- Front wall of a sensor housing low on the vehicle's nose; it also carries two rubber buffers.
- Datum: vehicle centre line, and the crease above; sizes run down the nose's face and outward from it.
- Nose: tapped M8 at ±305, 90, 160 and 230 down. Lamps 82 across sit at ±375, 200 down.
- Lidar: 103 across, its axis 66 out; it looks out between 78 and 116 down and needs 50 degrees to each side.
- A flat lid closes the housing at 60 down.
- Buffers: 90 wide, 210 high and 52 thick, their long outer edges rounded to 22; two M8 inserts each, at ±160, 115 and 215 down. Each may be pushed with 1 kN.
- Rain and road dirt; 100 a year.

The lidar reaches 117.5 from the nose, so the front wall's inner face stands at 125. One strip of 4 mm S235 with four folds makes front, slanted sides and screw flanges. The flanges end at 325, 9 clear of the lamps.

The window is 170 x 50. Seen from the lidar's axis, 63 behind the outer face, its half width gives atan(85 / 63) = 53 degrees to each side.

Buffers at the brief's ±160 cut this short. The rounding of their inner edges then has its centre 137 across and 93 ahead of the lidar's axis, so the view ends at atan(137 / 93) - asin(22 / 166) = 48 degrees, 2 short of the need. So the buffers' holes are at ±175, and the front's corners at ±230 to carry them: atan(152 / 93) - asin(22 / 178) = 51 degrees. The buffers themselves stay the same; their designer is asked to place each 15 further out, and the lid's designer to widen its front corners by 15 on each side.

The front is flat to about 226, so the buffers, which end at 220, fit its width. Below, they reach to 270 and hang 10 over the shell's edge, 45 under their lower screws. With 1 kN on each, 55 from the corners, the wall bends by 55 N m. At the window 150 mm of height is left, which gives about 140 MPa. The shell has no floor, so water and dirt fall out.

The part in CadQuery (millimetres):

```python
"""Pod shell."""

from math import atan2, tan
import cadquery as cq

SIDES = (1, -1)  # left, right
CLEAR = {3: 3.4, 4: 4.5, 5: 5.5, 6: 6.6, 8: 9, 10: 11, 12: 13.5, 14: 15.5, 16: 17.5}  # clearance holes; a hole at the nominal size is tapped
POD_PATH, POD_TOP, POD_BOTTOM, POD_T = [(325, 0), (275, 0), (230, 125)], -60, -260, 4  # sensor housing
POD_SCREWS = [(s * 305, v) for s in SIDES for v in (-90, -160, -230)]
BUFFER_X, BUFFER_V, BUFFER_SCREWS = 175, -165, (-50, 50)  # so far out, the buffers leave the lidar 51 degrees to each side
BEND_R = 5  # inside radius of the folds


def mirrored(points):
    return [(s * x, y) for s in SIDES for x, y in points]


POD_LINE = [(-x, z) for x, z in POD_PATH] + POD_PATH[::-1]
POD_FRONT = POD_PATH[-1][1] + POD_T


def make_pod_shell():
    (end, _), (foot, low), (shoulder, high) = POD_PATH
    shift = POD_T * tan(atan2(high - low, foot - shoulder) / 2)  # the outer corners lie this much further out
    outer = [(end, low + POD_T), (foot + shift, low + POD_T), (shoulder + shift, POD_FRONT)]
    section = POD_LINE + outer + [(-x, z) for x, z in outer[::-1]]

    def folds(*heights):
        return lambda e: abs(e.Center().x) < end - 1 and any(abs(e.Center().z - z) < 0.01 for z in heights)

    shell = (
        cq.Workplane("XZ", origin=(0, POD_TOP, 0))
        .polyline(section)
        .close()
        .extrude(POD_TOP - POD_BOTTOM)
    )
    shell = shell.edges("|Y").filter(folds(low, POD_FRONT)).fillet(BEND_R + POD_T)
    shell = shell.edges("|Y").filter(folds(low + POD_T, high)).fillet(BEND_R)

    # the lidar's window
    window = (
        cq.Workplane("XY", origin=(0, POD_TOP - 41, 100))
        .rect(170, 50)
        .extrude(POD_FRONT - 100)
        .edges("|Z")
        .fillet(6)
    )
    buffers = mirrored([(BUFFER_X, BUFFER_V + v) for v in BUFFER_SCREWS])
    return (
        shell.cut(window)
        .copyWorkplane(cq.Workplane("XY", origin=(0, 0, POD_FRONT)))
        .pushPoints(POD_SCREWS + buffers)
        .hole(CLEAR[8])
    )


result = make_pod_shell()
```
